The elbow body of a 6 kg robot arm carries two drives and the air valves. Datum: elbow axis = y, x forward, z up; mm.

- Elbow drive: flange 90 seated at y = 52, facing +y; spigot 74.9; twelve M3 on 84; 3 mm dowel at z = −42. Motor 62 square, back to y = −22.
- Roll drive: axis along x at z = 75; flange 80 seated at x = 88; spigot 59.9; twelve M3 on 74; 3 mm dowel at z = 112. Motor 46 square, back to x = 16.
- Peak torques 107 and 56 N m.
- Round cover at y = −76: three M3 on 98.
- Valve plate 86 × 46 at z = 114, centred on x = 19; valves hang 15 below.
- Rear cover, four M3 on 60 × 58, for access to the roll motor.
- Side hatch at y = −46, over the wiring: three M3 at (x, z) = (−18, 73), (41, 63) and (41, 94).
- Earth lead: one M4 screw, just inside the round cover.
- To set zero, a 4 mm gauge key enters a notch at the rim of each drive's seat.
- End stop: the upper arm's dog sweeps radii 60.5 to 80 beyond y = 49 and strikes with 7.3 kN either way, through urethane pads 28 × 19 × 18. It meets them 30° to either side of a line that rises rearward from the elbow axis at 58°.
- 1,000 a year, indoors.

Two crossing drive seats, a stop and room for wiring ask for one stiff hollow body. At 1,000 a year I cast it in A356 in a metal mould round a sand core, and have it treated to T6.

The upper body's walls are about 6 to 8 mm; milling the valve plate's seat leaves about 3.5 mm at its front end. The drive seats are 14 to 16 mm thick, since they take the gear screws and the torque. Their bores are milled to 75 H7 and 60 H7 from 2.5 mm of stock.

The rear opening is 73 mm wide and tilted 20°. It supports the core during casting, and later gives access to the roll motor.

The stop's anvil is cast on the +y side, with a pad seat milled on each flank. One anvil thus takes the blow from both directions, and each pad is pressed against solid metal while its screw only holds it in place. The pad pockets are 8 mm wider than the pads, so the urethane can bulge.

The part in CadQuery (millimetres):

```python
"""Elbow housing."""

import math
import cadquery as cq

ELBOW_OFFSET = 75
STOCK, DRAFT, PRINT = 2.5, 1.2, 25  # machining stock, degrees of draft and length of a core print
LEAD_IN = 0.5
PITCH = {3: 0.5, 4: 0.7}
GEAR_DOWEL = 3
DOWEL_IN_CASTING = 6
ZERO_NOTCH = (12, 4, 2)
ZERO_NOTCH_DEPTH = 3
PAD_SCREW = 7
PAD_ROOM = 4
SEAT_CORNER = 5.5
J3_STOP = dict(radius=70, anvil=-122, spread=20, lead=12, pad=(28, 19), height=18, floor=48, dog=60.5, notch=215)
J3_ANVIL, J3_SHELF = (28, 29, 4), (24, 52, 8)
EARTH_EAR, EARTH_INSET, EARTH_SUNK = (30, 16, 7.9), 7, 4
ELBOW_ROWS = [(-101, -17, 16, -22, 22, 3, 3), (-98, -23, 23, -28, 28, 3, 3), (-90, -29, 28, -32, 32, 3, 3),
              (-76, -37, 31, -36, 36, 3, 3), (-57, -51, 35, -40, 40, 3, 3), (-26, -62, 41, -44, 44, 3, 3),
              (10, -62, 43, -45, 45, 3, 3), (45, -48, 43.5, -45, 45, 2.6, 2.8), (70, -44.5, 44, -44.5, 44.5, 2.1, 2.2),
              (95, -44, 44, -44, 44, 2, 2)]
ELBOW_ROOM = [(-62, -40, 27, -33, 33, 3, 3), (-26, -54, 34, -38, 38, 3, 3), (10, -54, 35, -39, 39, 3, 3),
              (45, -41, 35, -39, 39, 2.6, 2.7), (74, -37, 36, -38, 38, 2.1, 2.1)]
UNIT_20 = dict(ring_d=90, room=1, ring_pcd=84, screw=3, seat_d=75)
UNIT_17 = dict(ring_d=80, room=7, ring_pcd=74, screw=3, seat_d=60)
SEAT_WALL = 16
RING_SCREWS = 12
BARREL_END = 62
ELBOW_COVER = (109, 98)
COVER_LAND = 6
ELBOW_R, ELBOW_END, J3_SEAT, J4_SEAT = 57, -76, 52, 88
REAR_AT, REAR_TILT, REAR_MOUTH, REAR_SCREWS = (-48, 0, 71), 20, 73, (60, 58)
HATCH_Y = -46
HATCH_R = 6
HATCH_SCREWS = [(-18, 73), (41, 63), (41, 94)]
HATCH_CORNER = (-8, 93)
HATCH_WINDOW, HATCH_WINDOW_AT = (42, 18, 7), (12, 82)
OUTLET_Z = 114
OUTLET_X = 19
OUTLET = (86, 46)
OUTLET_WINDOW = (79, 31, 4)
OUTLET_SCREWS = (44, 38)


def facing_x(x, y=0, z=0, way=1):
    return cq.Plane((x, y, z), (0, 0, 1), (way, 0, 0))


def facing_y(y, x=0, z=0, way=1):
    return cq.Plane((x, y, z), (1, 0, 0), (0, way, 0))


def facing_z(z, x=0, y=0, way=1):
    return cq.Plane((x, y, z), (1, 0, 0), (0, 0, way))


def raised(plane, height):
    """The plane moved along its normal."""
    return cq.Plane(plane.toWorldCoords((0, 0, height)), plane.xDir, plane.zDir)


def clocked(plane, angle, x=0, y=0):
    """The plane turned about its normal, and then shifted in itself."""
    plane = plane.rotated((0, 0, angle))
    return cq.Plane(plane.toWorldCoords((x, y, 0)), plane.xDir, plane.zDir)


def polar(radius, angle):
    return radius * math.cos(math.radians(angle)), radius * math.sin(math.radians(angle))


def ring(pcd, count, start=None):
    return [polar(pcd / 2, (180 / count if start is None else start) + 360 * k / count) for k in range(count)]


def corners(length, width, x=0, y=0):
    return [(x + i * length / 2, y + j * width / 2) for i, j in ((1, 1), (-1, 1), (-1, -1), (1, -1))]


def half_section(plane):
    """A workplane for (radius, height) points about the plane's normal."""
    return cq.Workplane(cq.Plane(plane.origin, plane.xDir, -plane.yDir))


def turned(plane, profile):
    """Revolves (radius, height) points about the plane's normal; a third number rounds that corner."""
    points = [point[:2] for point in profile]
    section = cq.Sketch().polygon([*points, points[0]])
    for r, z, radius in (point for point in profile if len(point) == 3):
        section = section.reset().vertices(cq.selectors.NearestToPointSelector((r, z, 0))).fillet(radius)
    return half_section(plane).placeSketch(section.reset()).revolve(360, (0, 0), (0, 1))


def rounded(length, width, corner, spots=((0, 0),)):
    return cq.Sketch().push(spots).rect(length, width).reset().vertices().fillet(corner).reset()


def prism(plane, size, start, end, spots=((0, 0),)):
    """Extrudes a circle of that diameter, or a rectangle (length, width, corner), at each spot."""
    outline = cq.Workplane(raised(plane, start))
    if not isinstance(size, tuple):
        outline = outline.pushPoints(spots).circle(size / 2)
    elif size[2:] == (size[1] / 2,):
        outline = outline.pushPoints(spots).slot2D(*size[:2])
    elif len(size) == 3:
        outline = outline.placeSketch(rounded(*size, spots))
    else:
        outline = outline.pushPoints(spots).rect(*size)
    return outline.extrude(end - start)


def bore(plane, diameter, depth):
    """A bore with a lead-in chamfer."""
    r = diameter / 2
    return turned(plane, [(0, 0), (r + LEAD_IN, 0), (r, -LEAD_IN), (r, -depth), (0, -depth)])


def tap(plane, size, depth, spots=((0, 0),)):
    """Threaded holes, with the deeper hole that is drilled for the tap."""
    pitch = PITCH[size]
    return prism(plane, size, 0, -depth, spots).union(prism(plane, size - pitch, -depth, -depth - 3 * pitch, spots))


def ream(plane, size, depth, spots=((0, 0),)):
    """Reamed holes, with the deeper hole that is drilled for the reamer."""
    return prism(plane, size, 0, -depth, spots).union(prism(plane, size - 0.2, -depth, -depth - 1, spots))


def oval(plane, place, u0, u1, v0, v1, n0, n1, count=32):
    """The section of one row of a skin."""
    points = []
    for c, s in ring(2, count):
        n = n1 if c > 0 else n0
        r = (abs(c) ** n + abs(s) ** n) ** (-1 / n)
        u, v = r * abs(c) * (u1 if c > 0 else u0), r * abs(s) * (v1 if s > 0 else v0)
        points.append(plane.toWorldCoords((u, v, place)))
    return cq.Wire.assembleEdges([cq.Edge.makeSpline(points, periodic=True, parameters=list(range(count + 1)))])


def evenly(rows, count):
    """Rows at even steps, on curves that pass through the given ones without overshoot."""
    steps = [math.hypot(b[0] - a[0], max(abs(v - u) for u, v in zip(a[1:5], b[1:5]))) for a, b in zip(rows, rows[1:])]
    rates = [[(v - u) / h for u, v in zip(a, b)] for a, b, h in zip(rows, rows[1:], steps)]
    slopes = [rates[0], *([2 * p * q / (p + q) if p * q > 0 else 0 for p, q in zip(a, b)] for a, b in zip(rates, rates[1:])), rates[-1]]
    for i in range(count):
        s, k = i * sum(steps) / (count - 1), 0
        while k < len(steps) - 1 and s > steps[k]:
            s, k = s - steps[k], k + 1
        t, h = s / steps[k], steps[k]
        yield [(1 + 2 * t) * (1 - t) ** 2 * a + t * (1 - t) ** 2 * h * p + t * t * (3 - 2 * t) * b + t * t * (t - 1) * h * q
               for a, b, p, q in zip(rows[k], rows[k + 1], slopes[k], slopes[k + 1])]


def lofted(rows, plane, count):
    return cq.Workplane(obj=cq.Solid.makeLoft([oval(plane, *row) for row in evenly(rows, count)]))


def barrel(plane, radius, start, end, count=16):
    """A joint's housing, drafted both ways from the plane."""
    slope = math.tan(math.radians(1.5))
    side = []
    for k in range(count + 1):
        # a hyperbola that runs along both drafted sides and rounds the parting
        t = (1 - math.cos(math.pi * k / count)) / 2
        a, b, c = (1 - t) ** 2, 2 * 16 * t * (1 - t), t ** 2
        r = a * (radius + start * slope) + b * radius + c * (radius - end * slope)
        side.append((r / (a + b + c), (a * start + c * end) / (a + b + c)))
    return (
        half_section(plane)
        .moveTo(0, start)
        .lineTo(*side[0])
        .spline(side[1:], includeCurrent=True)
        .lineTo(0, end)
        .close()
        .revolve(360, (0, 0), (0, 1))
    )


def drafted(parting, xs, ys, half, draft=DRAFT):
    """A block on the parting plane that narrows to both sides of it."""
    upper, lower = (
        cq.Workplane(parting)
        .center(sum(xs) / 2, sum(ys) / 2)
        .rect(xs[1] - xs[0], ys[1] - ys[0])
        .extrude(way * half, taper=draft)
        for way in (1, -1)
    )
    return upper.union(lower)


def core_print(radius, start, way=1):
    """The end of a round core's profile, outside the casting."""
    return [(radius, start), (radius - 2, start + way * PRINT), (0, start + way * (PRINT + radius / 5))]


J3_PLANE = clocked(facing_y(J3_SEAT), -90)
J4_PLANE = clocked(facing_x(J4_SEAT, 0, ELBOW_OFFSET), 180)


def gear_recess(unit):
    """Diameter of the gear's flange and the room round it."""
    return unit["ring_d"] + unit["room"]


def seat_cuts(unit, plane, rim=0):
    recess = gear_recess(unit)
    return [
        # recess for the gear and seat of the adapter
        prism(plane, recess, STOCK + rim, 0) if rim else prism(plane, recess + 5, STOCK + 1.5, 0),
        # bore for the adapter, H7
        bore(plane, unit["seat_d"], SEAT_WALL + 1),
        # gear screws
        tap(plane, unit["screw"], 2 * unit["screw"] + 3, ring(unit["ring_pcd"], RING_SCREWS)),
        # dowel of the gear, H7
        ream(plane, GEAR_DOWEL, DOWEL_IN_CASTING, [(-unit["ring_pcd"] / 2, 0)]),
    ]


def seat_core(unit, plane, rim):
    r, recess = unit["seat_d"] / 2 - STOCK, gear_recess(unit) / 2 - STOCK
    return turned(plane, [(0, -SEAT_WALL - 2), (r, -SEAT_WALL - 2), (r, STOCK), (recess, STOCK, 2), *core_print(recess, rim + STOCK + 1)])


def cover_cuts(cover, plane, start=90):
    d, pcd = cover
    return [
        prism(plane, d + 8, STOCK + 1, 0),  # seat of the cover
        tap(plane, 3, 7, ring(pcd, 3, start)),  # cover screws
    ]


def barrel_room(cover, plane, radius, depth):
    """The room under a round cover, with the land for its screws."""
    mouth = cover[1] / 2 - COVER_LAND
    return turned(plane, [(0, -depth), (radius, -depth, 4), (radius, -14, 3), (mouth, -10), *core_print(mouth, STOCK + 1)])


def earth_seat(cover, plane, angle):
    """Where an earth lead is screwed on, just inside a round cover; x points to the middle."""
    return clocked(raised(plane, -EARTH_SUNK), angle + 180, COVER_LAND + EARTH_INSET - cover[1] / 2)


def earth_ear(seat):
    return prism(seat, EARTH_EAR, -9, 1.5, [((EARTH_EAR[1] - EARTH_EAR[0]) / 2, 0)])


def earth_cuts(seat):
    return [
        prism(seat, 12, 2, 0),  # bare seat of the earth lug
        tap(seat, 4, 10.5),  # earth screw
    ]


def zero_notch(plane, radius, angle):
    return prism(clocked(plane, angle, radius), ZERO_NOTCH, 0, -ZERO_NOTCH_DEPTH)


def pad_seats(stop, axis):
    """On the floor in the middle of both pads; x points along the pad."""
    return [clocked(clocked(raised(axis, stop["floor"]), stop["anvil"] + way * stop["spread"], stop["radius"]),
                    -way * 90, stop["pad"][0] / 2 - stop["lead"]) for way in (1, -1)]


def pad_cuts(stop, seat):
    length, width = stop["pad"]
    return [
        prism(seat, (length, width + 2 * PAD_ROOM, SEAT_CORNER), stop["height"], 0),  # seat of a stop pad
        tap(seat, 3, 8, [(length / 2 - PAD_SCREW, 0)]),  # screw of a stop pad
    ]


def boss(size, top, height):
    """A rectangular boss that widens from its top toward the parting."""
    return cq.Workplane(top).placeSketch(rounded(*size)).extrude(-height, taper=-1.5)


ELBOW_PLANE, HATCH_PLANE, OUTLET_PLANE = facing_y(ELBOW_END, way=-1), facing_y(HATCH_Y, way=-1), facing_z(OUTLET_Z, OUTLET_X)
REAR_PLANE = cq.Plane(REAR_AT, (1, 0, 0), (0, 0, 1)).rotated((0, REAR_TILT - 90, 0))
ROLL_LINE = facing_x(0, 0, ELBOW_OFFSET)
ELBOW_RIM, ELBOW_EARTH = facing_y(BARREL_END), earth_seat(ELBOW_COVER, ELBOW_PLANE, 170)
J3_SEATS = pad_seats(J3_STOP, facing_y(0))
J3_FLOOR = clocked(facing_y(J3_STOP["floor"]), J3_STOP["anvil"], J3_STOP["radius"] - PAD_ROOM)


def hatch_outline(margin, plane):
    """The hatch, rounded about its screws."""
    return cq.Workplane(plane).polyline([*HATCH_SCREWS, HATCH_CORNER]).close().offset2D(HATCH_R + margin).val()


def elbow_housing_skin():
    across_rear = cq.Plane(REAR_PLANE.origin, -REAR_PLANE.zDir, cq.Vector(0, -1, 0))
    joint = cq.selectors.BoxSelector((-ELBOW_R, -46, 0), (ELBOW_R, 46, 60))  # where the barrel meets the elbow
    skin = (
        barrel(cq.Plane((0, 0, 0), (0, 0, -1), (0, 1, 0)), ELBOW_R, ELBOW_END - STOCK, BARREL_END + STOCK)
        .union(lofted(ELBOW_ROWS, ROLL_LINE, 30))
        .edges(joint)
        .fillet(7)
    )
    for size, height in ((J3_SHELF, STOCK), (J3_ANVIL, J3_STOP["height"] + STOCK)):
        skin = skin.union(boss(size, raised(J3_FLOOR, height), height + SEAT_WALL))
    hatch = cq.Solid.makeLoft([hatch_outline(1, HATCH_PLANE), hatch_outline(4, raised(HATCH_PLANE, -18))])
    return (
        skin.union(cq.Workplane(obj=hatch))
        .intersect(drafted(cq.Plane.named("XZ"), (-200, J4_SEAT + STOCK + 1), (-100, 200), 100))
        .intersect(drafted(across_rear, (-STOCK - 1, 300), (-200, 200), 100))
    )


def elbow_housing_core():
    roll_bore = UNIT_17["seat_d"] / 2 - STOCK
    return (
        lofted(ELBOW_ROOM, ROLL_LINE, 12)
        .cut(prism(REAR_PLANE, (300, 300), -7, 100))
        .union(turned(REAR_PLANE, [(0, -12), (REAR_MOUTH / 2, -12), *core_print(REAR_MOUTH / 2, STOCK + 2)]))
        .union(turned(J4_PLANE, [(0, -20), (roll_bore, -20), *core_print(roll_bore, STOCK + 2)]))
        .cut(prism(J3_PLANE, 2 * ELBOW_R - 4, -SEAT_WALL + 2, 0))
        .union(barrel_room(ELBOW_COVER, ELBOW_PLANE, ELBOW_R - 7, J3_SEAT - SEAT_WALL - ELBOW_END))
        .cut(earth_ear(ELBOW_EARTH))
        .union(seat_core(UNIT_20, J3_PLANE, BARREL_END - J3_SEAT))
    )


ELBOW_HOUSING_CUTS = [
    # end of the elbow
    prism(ELBOW_RIM, 2 * J3_STOP["dog"], 3 * STOCK, 0),
    # top of the anvil
    prism(raised(J3_FLOOR, J3_STOP["height"]), (50, 50), STOCK + 1, 0),
    *[cut for seat in J3_SEATS for cut in pad_cuts(J3_STOP, seat)],
    zero_notch(ELBOW_RIM, ELBOW_R - 1, -J3_STOP["notch"]),
    *seat_cuts(UNIT_20, J3_PLANE, BARREL_END - J3_SEAT),
    *seat_cuts(UNIT_17, J4_PLANE),
    zero_notch(J4_PLANE, ELBOW_ROWS[-1][2], 90),
    *cover_cuts(ELBOW_COVER, ELBOW_PLANE),
    *earth_cuts(ELBOW_EARTH),
    # hatch window
    prism(HATCH_PLANE, HATCH_WINDOW, 1, -13, [HATCH_WINDOW_AT]),
    # hatch screws
    tap(HATCH_PLANE, 3, 6, HATCH_SCREWS),
    # seat of the outlet plate
    prism(OUTLET_PLANE, (OUTLET[0] + 22, OUTLET[1] + 26, 10), 5.5, 0, [(-10, 0)]),
    # window for the valves
    prism(OUTLET_PLANE, OUTLET_WINDOW, 0, -9, [(-1.5, 0)]),
    # outlet plate screws
    tap(OUTLET_PLANE, 3, 8, corners(*OUTLET_SCREWS)),
    # seat of the rear cap
    prism(REAR_PLANE, (104, 136), STOCK + 2, 0),
    # rear cap screws
    tap(REAR_PLANE, 3, 9, corners(*REAR_SCREWS)),
]

housing = elbow_housing_skin().cut(elbow_housing_core())
machined = housing.val().cut(*[cut.val() for cut in ELBOW_HOUSING_CUTS]).clean()

result = cq.Workplane(obj=machined)
```
